Under an opening in a robot's deck, top modules plug into six round panel sockets; this part holds the sockets and closes the space round them. The datum is the opening's middle at the deck's underside; the opening is 276 mm wide and 90 mm long. Two frame walls stand 165 mm to each side. Each has two 5 mm pins, 8 mm proud of it, whose tops lie 62 mm down, 31 mm forward and 41 mm aft, and two M4 threads 2 mm forward, at 23 and 47 mm down. The sockets need 22.3 mm holes, have 27 mm flanges and 27 mm hexagon nuts, and reach 22 mm behind their panel. Plugs go in by hand from the front. With the deck off, the unit must lift straight out. Dry indoor use, 300 a year.

A tub open at the top does both jobs: it holds the sockets and catches any screw or nut from M3 up that falls through the opening. It is 2 mm DC01, laser cut, folded up on four sides and powder coated. The corners are closed by the folds alone, so nothing needs welding. With a 6 mm square notch in the floor and walls that ended at it, each corner would have a gap of 5.7 mm from floor to rim, and an M3 screw or nut could drop through to the electrics below. So the notch is 4.5 mm square, 0.5 mm clear of the bends, and above it the front and rear walls run on past the ends of the sides, which stop 1 mm short of them. Inside the walls a hole 2.5 mm square is left at each foot; an M3 nut or screw head, 5.5 mm across, stays in the tub. The sides are folded first, and the 1 mm lets the front and rear walls go about a degree past square before they spring back.

The tub is 329.2 mm wide, 0.4 mm clear of each wall, and 61 mm high, so it ends 1 mm under the deck. It stands on the four pins, which hold its height while four M4 screws go in from inside through 4.5 mm holes. With those out it lifts straight up.

The six sockets share the rear side. Its inner face lies 10 mm behind the opening's edge, so their flanges are sheltered by the deck. They are at least 40 mm apart; a nut is 31 mm over its corners.

CAD program (build123d, mm):

```python
"""Connector bay, drawn where it stands in the robot: the front faces -y, z counts from the floor, and the opening's middle at the deck's underside lies at (0, -357, 275)."""

import math
from build123d import *

PANEL_HOLE = 22.3
DECK_Z = 275
PLATE_T = 6
WALL_X = 168
WALL_IN = WALL_X - PLATE_T / 2
BAY_Y = (-403, -300)
BAY_Z = 213
BAY_T = 2
BAY_PLAY = 0.4
BAY_SEAM = 1  # between the ends of the sides and the front and rear walls, which are folded last
SOCKET_Z = 246
BAY_SCREW_Y = -359
BAY_SCREW_Z = (228, 252)
BAY_SOCKETS = {"power": -112, "module": -70, "lan 1": -25, "usb 1": 15, "lan 2": 60, "usb 2": 100}
CUT = Mode.SUBTRACT
CLEAR = {3: 3.4, 4: 4.5, 5: 5.5, 6: 6.6, 8: 9}  # clearance holes, ISO 273 medium


def outline(*points, mode=Mode.ADD):
    """A polygon of the open sketch, its corners in either order."""
    area = sum(a[0] * b[1] - b[0] * a[1] for a, b in zip(points, points[1:] + points[:1]))
    Polygon(*(points if area > 0 else points[::-1]), align=None, mode=mode)


def corners_at(sketch, points):
    return [v for v in sketch.vertices() if any(math.dist((v.X, v.Y), p) < 0.01 for p in points)]


def bent(points, t, radii=None):
    """Section of bent sheet: one face runs through the points, the metal lies to its right. The inside radii are t unless given."""
    ways = [(Vector(b) - Vector(a)).normalized() for a, b in zip(points, points[1:])]
    right = [Vector(w.Y, -w.X) for w in ways]
    shifts = [right[0], *((a + b) / (1 + a.dot(b)) for a, b in zip(right, right[1:])), right[-1]]
    other = [(p[0] + t * s.X, p[1] + t * s.Y) for p, s in zip(points, shifts)]
    with BuildSketch() as section:
        outline(*points, *other[::-1])
        for k in range(1, len(points) - 1):
            inside, outside = (other, points) if ways[k].dot(right[k - 1]) > 0 else (points, other)
            r = radii[k - 1] if radii else t
            fillet(corners_at(section, [inside[k]]), r)
            fillet(corners_at(section, [outside[k]]), r + t)
    return section.sketch


(front, rear), half, top, edge = BAY_Y, WALL_IN - BAY_PLAY, DECK_Z - 1, 2 * BAY_T + 0.5  # the edge takes in the bend and 0.5 of relief
along = bent([(rear, top), (rear, BAY_Z), (front, BAY_Z), (front, top)], BAY_T)
across = bent([(half, top), (half, BAY_Z), (-half, BAY_Z), (-half, top)], BAY_T)
with BuildPart() as bay:
    extrude(Plane.YZ * along, amount=half - edge, both=True)
    extrude(Plane.XZ.offset(-rear + edge) * across, amount=rear - front - 2 * edge, dir=(0, -1, 0))
    with BuildSketch(Plane.XY.offset(BAY_Z + edge)):  # above the bends the walls run on and close the corners
        with Locations((0, front + BAY_T / 2), (0, rear - BAY_T / 2)):
            Rectangle(2 * half, BAY_T)
        with Locations(*[(s * (half - BAY_T / 2), (front + rear) / 2) for s in (1, -1)]):
            Rectangle(BAY_T, rear - front - 2 * (BAY_T + BAY_SEAM))
    extrude(amount=top - BAY_Z - edge)
    with BuildSketch(Plane.XZ.offset(-rear)):
        with Locations(*[(x, SOCKET_Z) for x in BAY_SOCKETS.values()]):
            Circle(PANEL_HOLE / 2)
    extrude(amount=BAY_T, mode=CUT)
    with BuildSketch(Plane.YZ):
        with Locations(*[(BAY_SCREW_Y, z) for z in BAY_SCREW_Z]):
            Circle(CLEAR[4] / 2)
    extrude(amount=half, both=True, mode=CUT)

result = bay.part
```
